A flood barrier's foam-rubber sleeve has one butted seam at each of its four corners, and each seam needs a watertight cover. Take the sharp corner of the sleeve's outline, seen from the rear, as datum. The seam runs from there along the 45° mitre on the rear face to the window, where a sewn binding covers it from about 155 mm on. The other way it goes over the corner, across the sleeve's 44.5 mm depth, and 20 mm onto the wet front face. The sleeve's edges there have an 8.5 mm radius. These sizes are taken with the sleeve on its frame at 731 mm wide, where it is stretched about 20% across and 3% in height; in the widest doorway it is stretched 25% across. The cover goes on earlier, while the sleeve is slack. The cover must follow the sleeve as it stretches, stand up to silty water and washing, and add next to nothing where the corner is squeezed against jamb and sill. Four to a barrier makes 8,000 a year.

Water gets in wherever a butted seam is left bare, so one strip covers it from end to end. It is a coated fabric tape 0.5 mm thick, thin enough to barely stand out from the foam on the sealing edges. The fabric must be a knit with an elastic coating, as a plain woven one would not give the 25% that the sleeve does.

The strip is 20 mm wide, 10 mm on each side of the seam. On the rear it runs 160 mm from the corner, so its end lies about 5 mm under the binding and is sewn in. On the wet face it ends at 45 mm, 25 mm past the end of the seam, because that is where the water stands against it.

A flat strip would pucker on the rounded corner. It is therefore pressed hot over a form of the sleeve's corner, which gives it the long rear leg, the bend round the depth and the short front leg, and it is then glued on.

The model and the lengths above show the strip stretched on the frame, but it is glued to the slack sleeve. There the 160 mm along the mitre, 113 mm each way, shrink to 113/1.2 = 94 mm across and 113/1.03 = 110 mm in height, which makes about 145 mm. The 45 mm on the front shrink to about 41 mm in the same way. The form and the strip must be made to these shorter lengths: a rear leg of 160 mm would stick out some 10 mm past the window's edge, which then lies about 150 mm from the corner.

The model, in FreeCAD:

```python
"""Seam tape. Pressed hot over the whole seam: along the mitre, round the corner and onto the wet face.
Drawn as it lies on the sleeve stretched over its frame, with the rear toward +z."""

import FreeCAD as App
import Part
from FreeCAD import Vector

HEIGHT, WIDTH = 673, 731
SKIN, TAPE_T = 7, 0.5  # neoprene and seam tape
TUBE = 25.4
SHEET_T = 1.52
SHEET_PLAY = 0.8
INNER_JOGGLE = 1.3  # step of the inner of two sheets on the frame's front, under the sleeve
OUTER_JOGGLE = INNER_JOGGLE + SHEET_T + SHEET_PLAY
TAPE_W = 20
TAPE_L = 160
TAPE_FRONT = 45
FRAME_W, FRAME_H, SLEEVE_DEEP = WIDTH - 2 * SKIN, HEIGHT - 2 * SKIN, TUBE + OUTER_JOGGLE + SHEET_T
FRAME_R = 1.5


def envelope(grow):
    """The frame under a skin of this thickness."""
    w, h, d = FRAME_W + 2 * grow, FRAME_H + 2 * grow, SLEEVE_DEEP + 2 * grow
    box = Part.makeBox(w, h, d, Vector(-w / 2, -h / 2, -d / 2))
    return box.makeFillet(FRAME_R + grow, box.Edges)


def sleeve_corner(grow):
    """The outside of the sleeve, one corner at the origin and pointing along +x."""
    return (
        envelope(SKIN + grow)
        .translated(Vector(-WIDTH / 2, -HEIGHT / 2, 0))
        .rotated(Vector(0, 0, 0), Vector(0, 0, 1), -45)
    )


outside, inside = sleeve_corner(TAPE_T), sleeve_corner(0)
strip = Part.makeBox(2 * TAPE_L, TAPE_W, 2 * SLEEVE_DEEP, Vector(-TAPE_L, -TAPE_W / 2, -SLEEVE_DEEP))
back = Part.makeBox(TAPE_L, 2 * TAPE_W, SLEEVE_DEEP, Vector(-TAPE_FRONT - TAPE_L, -TAPE_W, -SLEEVE_DEEP))
tape = outside.cut(inside).common(strip).cut(back).removeSplitter()

result = tape
Part.show(result)
```
